Each transformer we build needs somewhere to carry its ratings, readable from above once it's in the switchboard. The place is the top of the plastic case, between two hinged covers: a shallow recess 20 mm wide in a case 45 mm deep from front to rear. It is 0.15 mm deep at the middle and fades out 17 mm to the front and rear of it. A welded seam crosses the middle and may stand very slightly proud.

It goes on last, after the electrical test, and should stay legible and stuck for the life of the unit in a warm, dry cabinet. Fitters will brush past it with fingers and tools. 20,000 a year.

Self-adhesive polyester film stays flat and stuck in a warm cabinet, resists rubbing, and can be applied after the test, when the unit's own data are known. It is also thin enough to follow a slight ridge at the seam.

The label is 19 x 28 mm. That leaves 0.5 mm each side in the 20 mm recess, so the recess guides it straight, and it ends 8.5 mm short of each face of the case. The film is 0.2 mm thick: it stands 0.05 mm proud at the seam and about 0.17 at its ends, which gives a finger or tool little to catch. Corners of 2 mm radius are harder to lift than square ones.

It is cut from film with a steel-rule die and left blank for printing.

The part in build123d (millimetres):

```python
"""Label."""

from build123d import *

LABEL_W = 19
LABEL_L = 28
LABEL_T = 0.2
LABEL_R = 2

with BuildPart() as label:
    with BuildSketch():
        RectangleRounded(LABEL_W, LABEL_L, LABEL_R)
    extrude(amount=LABEL_T)

result = label.part
```
